- This disc carries and turns a removable rack of vials; the rack must follow it without slip.
- Datum: axis, underside.
- Hub: a nose just under 16 across passes through the disc. Above it a 40 mm shoulder rests on the top face, at z 5, with M3 threads at radius 13, at 30°, 150° and 270°.
- Rack: flat floor, 233 across, standing on the top face. It has a radial slot 4.2 wide at radius 35, at 0°, for a 4 mm pin.
- Below: a fixed deck at z -2.5. A splash collar on it, 38 inside and 46 outside, rises to z 1 and must never be touched.
- Load: 2.5 kg, outer vials at radius 107; 0.8 N m at most.
- Spilt water and ethanol mixtures.
- Needed: 100 a year.

Acetal sheet takes up little water, so the disc stays flat when wetted. Everything that needs depth faces down: screw sinks, pin seat and groove. The disc is therefore milled in one set-up, underside up, and its top stays plain for the rack.

A groove from radius 17.5 to 25, 2.5 mm deep, passes over the splash collar with at least 1.5 mm all round. Collar and groove overlap by 1 mm in height, so liquid on the deck finds no straight way to the spindle. Half the 5 mm thickness remains above it.

Three countersunk screws from below draw the disc against the hub's shoulder, while the 16 mm bore centres it. The rack is driven by a pin pressed into a 3.95 mm hole at radius 35; the largest torque puts 0.8 / 0.035 = 23 N on it. At 200 mm across, the disc leaves only the outer ring of vials overhanging.

CAD program (build123d, mm):

```python
"""Turntable."""

import math
from build123d import *

DISC_BREAK = 0.5
DRIVE_PIN_X = 35
DRIVE_PIN_SEAT = 3.95
TABLE_D, TABLE, TABLE_GROOVE = 200, 5, (17.5, 25, 2.5)  # groove: radii and depth
HUB_RING = (13, 3, 30)
HUB_NOSE = 16


def polar(radius, angle, centre=(0, 0)):
    return centre[0] + radius * math.cos(math.radians(angle)), centre[1] + radius * math.sin(math.radians(angle))


def ring(radius, count, first=0):
    return [polar(radius, first + 360 * k / count) for k in range(count)]


CLEARANCE = {2.5: 2.9, 3: 3.4, 4: 4.5}
COUNTERSINK = {2.5: 4.7, 3: 6.72, 4: 8.96}
LEAD_IN = 0.3
DOWN = (Align.CENTER, Align.CENTER, Align.MAX)
CUT = Mode.SUBTRACT


def outline(points):
    with BuildSketch() as flat:
        Polygon(*[p[:2] for p in points], align=None)
        for x, y, *corner in points:
            if corner:
                vertex = flat.vertices().sort_by_distance((x, y, 0))[0]
                fillet(vertex, corner[0]) if corner[0] > 0 else chamfer(vertex, -corner[0])
    return flat.sketch


def half_section(points):
    return Plane.XZ * outline(points)


def underneath(spots, z=0):
    return Locations(*[Location((x, y, z), (180, 0, 0)) for x, y in spots])


def bore(d, depth, lead_in=0):
    Cylinder(d / 2, depth, align=DOWN, mode=CUT)
    if lead_in:
        Cone(d / 2, d / 2 + lead_in, lead_in, align=DOWN, mode=CUT)


def countersunk(d, depth):
    bore(CLEARANCE[d], depth, (COUNTERSINK[d] - CLEARANCE[d]) / 2)


inner, outer, depth = TABLE_GROOVE
with BuildPart() as table:
    revolve(half_section([(HUB_NOSE / 2, 0), (inner, 0), (inner, depth), (outer, depth), (outer, 0), (TABLE_D / 2, 0, -DISC_BREAK), (TABLE_D / 2, TABLE), (HUB_NOSE / 2, TABLE)]), Axis.Z)
    with underneath(ring(*HUB_RING)):
        countersunk(3, TABLE)
    with underneath([(DRIVE_PIN_X, 0)]):
        bore(DRIVE_PIN_SEAT, TABLE, LEAD_IN)

result = table.part
```
